Each end of a pole-top fuse cutout has a terminal where a line crew connects a conductor. We need the pressure piece that goes between the nut and the conductor.

- Stud: M8, standing 24 mm out of the terminal pad. A spring washer 14.8 mm across and 2 mm thick and a 6.8 mm nut go on top of this piece.
- Pad: 35 mm wide and 6 mm thick, with a round end centred on the stud and straight sides running away from it. On one of the two terminals the top 1 mm is only 30 mm wide, and the sides run straight for only 7 mm from the stud's centre before the plate widens to 58 mm.
- Conductor: a cable lug for M8, or bare wire up to 5 mm thick laid beside the stud.
- The piece must not spin with the nut, as the worker has one hand for the spanner.
- The conductor may pull steadily with 250 N.
- It lives outdoors in rain.
- Two per cutout, so 60,000 a year; cost counts.

A plain washer would turn with the nut and drag a bare wire round with it. This clamp is a plate with two lugs that straddle the pad. They stand 39 mm apart on a 35 mm pad, so it drops on easily, and it can turn only about 16 degrees before a lug meets a straight side, or about 10 on the terminal whose plate widens.

The lugs reach 6.5 mm below the plate. With a 5 mm wire underneath, 1.5 mm still overlaps one pad, but only 0.5 mm the full width of the other, just enough to catch its edge. That needs a level plate, as with a wire looped round the stud.

A single 5 mm wire laid lengthwise, between the stud and a lug, defeats the clamp: it tips the plate by about 12 degrees and lifts that lug about 1 mm clear of the pad. If that is the lug which should stop the nut's turn, the clamp spins. So I have the fitting instructions lay a single wire across the pad, on the round end's side of the stud, just past the edges of the lugs. The plate then tips down toward the straight sides, where a lug stops the turn. The edge that meets them reaches more than 3.5 mm below the pad's face, which leaves more than 2.5 mm on the full width of the other pad. The other lug may push the wire, but no further than the clamp can turn. With the wire on the other side of the stud, the lug that stops the turn would rise as it swings, and keep less than 1 mm.

The plate is 33 x 34 mm and 4 mm thick, to carry the nut's force from a 14.8 mm washer out to a wire lying at one side. That leaves more than 6 mm of stud beyond the nut, even over the thickest wire. The 9 mm hole clears the stud.

I stamp it and bend both lugs in one stroke. The inside radius of 2.5 mm is tighter than the thickness, so I chose soft DC01, or at 4 mm its hot-rolled kin DD11, which takes that bend; zinc protects it. The plate's corners are rounded from 1 mm beside each lug.

The model, in build123d:

```python
"""Terminal clamp. Two lugs straddle the pad, so that it can't spin with its nut."""

from math import dist
from build123d import *

m8_hole = 9
press_t, press_w, press_l, lug_w, lug_r = 4, 34, 33, 9, 2.5  # a single wire lies across the pad, on its round end's side of the stud, or a lug may lift clear


def outline(*corners):
    """A face through corners (x, y, radius) or (point, radius)."""
    with BuildSketch() as face:
        with BuildLine():
            FilletPolyline([Vector(*c[:-1]) for c in corners], radius=[c[-1] for c in corners], close=True)
        make_face()
    return face.sketch


def flange(start, end, toward, t, r, angle, shape):
    """A flange on a sheet's edge from start to end; its shape has x along that edge."""
    edge = Plane(start, x_dir=Vector(end) - Vector(start), z_dir=toward)
    with BuildPart() as part:
        with BuildSketch(edge * Rot(X=90)):
            Rectangle(dist(start, end), t, align=(Align.MIN, Align.MAX))
        revolve(axis=Axis(edge.origin + edge.z_dir * r, edge.x_dir), revolution_arc=angle)
        with BuildSketch(edge * Pos(Z=r) * Rot(X=angle) * Pos(Z=-r)):
            add(shape)
        extrude(amount=-t)
    return part.part


with BuildPart() as part:
    with BuildSketch():
        RectangleRounded(press_l, press_w, (press_l - lug_w) / 2 - 1)
        Circle(m8_hole / 2, mode=Mode.SUBTRACT)
    extrude(amount=press_t)
    lug = outline((0, 0, 0), (lug_w, 0, 0), (lug_w, press_t, 2), (0, press_t, 2))
    add(flange((-lug_w / 2, -press_w / 2, 0), (lug_w / 2, -press_w / 2, 0), (0, 0, -1), press_t, lug_r, 90, lug))
    mirror(about=Plane.XZ)

result = part.part
```
